The ball nut of a linear module lies in a pocket in the underside of a carrier. The pocket needs a closing piece that supports the nut from below and keeps it from turning.

Heights are from the carrier's flat underside, lengths from the nut's middle:
- Nut: a cylinder 28 x 34 mm, its axis 11 mm above the underside, to be held with about 0.04 mm of play.
- Key: 20 x 5 mm, standing down out of the nut to 6 mm below the underside. It takes the screw's torque, 2 Nm at most.
- Carrier: M4 threads at ±23.5 mm along and ±13 mm across. Its seat is 34 mm wide.
- Guide blocks stand before and behind, with 58 mm between them.
- A rail, 15 mm wide, passes below, 9 mm under the carrier.

End thrust is taken elsewhere. One is used in each of 600 modules a year.

Space sets the outside. Between the guide blocks I use 56 of the 58 mm, across the seat 33 of 34 mm, and 8 mm of thickness leaves 1 mm above the rail.

The top has a cradle of 28.04 mm diameter, about 3 mm deep, which completes the carrier's pocket around the nut. It runs the full length, so one pass cuts it. In its middle a keyway, 21 x 5.1 mm, goes down to 6.3 mm. The key has 0.3 mm below it, so it can't lift the nut off its seat, and only 0.1 mm of play sideways. At 2 Nm and 15.5 mm from the axis it pushes with 130 N, which aluminium carries easily.

Four 4.5 mm holes take the M4 screws from below; their heads hang beside the rail. I mill the piece from 6061 bar, with joint face, cradle and keyway in one set-up, because the nut's fit depends on all three.

The part in FreeCAD (millimetres):

```python
"""Nut cap. Its top lies at z = 0, against the carrier."""

import FreeCAD as App
import Part
from FreeCAD import Vector

AXIS_Z = 45
CORNER_R = 1
CLEARANCE = {3: 3.4, 4: 4.5, 5: 5.5}
RAIL_Z = 10
RUNNER_H = 24
RUNNER_Z = RAIL_Z + RUNNER_H
NUT_D = 28
NUT_SEAT = NUT_D + 0.04  # pocket and cap hold the nut to this fit
NUT_KEY = (20, 5, 2)  # DIN 6885 A: length, width and height, depth in the nut
NUT_KEY_Z = AXIS_Z - NUT_D / 2 + NUT_KEY[2] - NUT_KEY[1]
CAP_KEYWAY, KEY_BACK_PLAY = (21, 5.1), 0.3  # the key only keeps the nut from turning
NUT_CAP_L = 56
NUT_CAP_W = 33
NUT_CAP_T = 8
NUT_CAP_SCREWS = [(end * 23.5, side * 13) for end in (-1, 1) for side in (-1, 1)]


def slot(length, width, depth):
    """A slot centred on the origin, from z = 0 down."""
    r = width / 2
    x = length / 2 - r
    wire = Part.Wire([
        Part.LineSegment(Vector(-x, -r, 0), Vector(x, -r, 0)).toShape(),
        Part.Arc(Vector(x, -r, 0), Vector(x + r, 0, 0), Vector(x, r, 0)).toShape(),
        Part.LineSegment(Vector(x, r, 0), Vector(-x, r, 0)).toShape(),
        Part.Arc(Vector(-x, r, 0), Vector(-x - r, 0, 0), Vector(-x, -r, 0)).toShape(),
    ])
    return Part.Face(wire).extrude(Vector(0, 0, -depth))


def hole(d, depth, x, y):
    return Part.makeCylinder(d / 2, depth, Vector(x, y, -depth))


cap = Part.makeBox(NUT_CAP_L, NUT_CAP_W, NUT_CAP_T,
                   Vector(-NUT_CAP_L / 2, -NUT_CAP_W / 2, -NUT_CAP_T))
corners = [e for e in cap.Edges if abs(e.BoundBox.ZLength - NUT_CAP_T) < 0.01]
cap = cap.makeFillet(2 * CORNER_R, corners)

cradle = Part.makeCylinder(NUT_SEAT / 2, NUT_CAP_L,
                           Vector(-NUT_CAP_L / 2, 0, AXIS_Z - RUNNER_Z), Vector(1, 0, 0))
cap = cap.cut(cradle)
cap = cap.cut(slot(*CAP_KEYWAY, RUNNER_Z - NUT_KEY_Z + KEY_BACK_PLAY))
for x, y in NUT_CAP_SCREWS:
    cap = cap.cut(hole(CLEARANCE[4], NUT_CAP_T, x, y))

result = cap.removeSplitter()
Part.show(result)
```
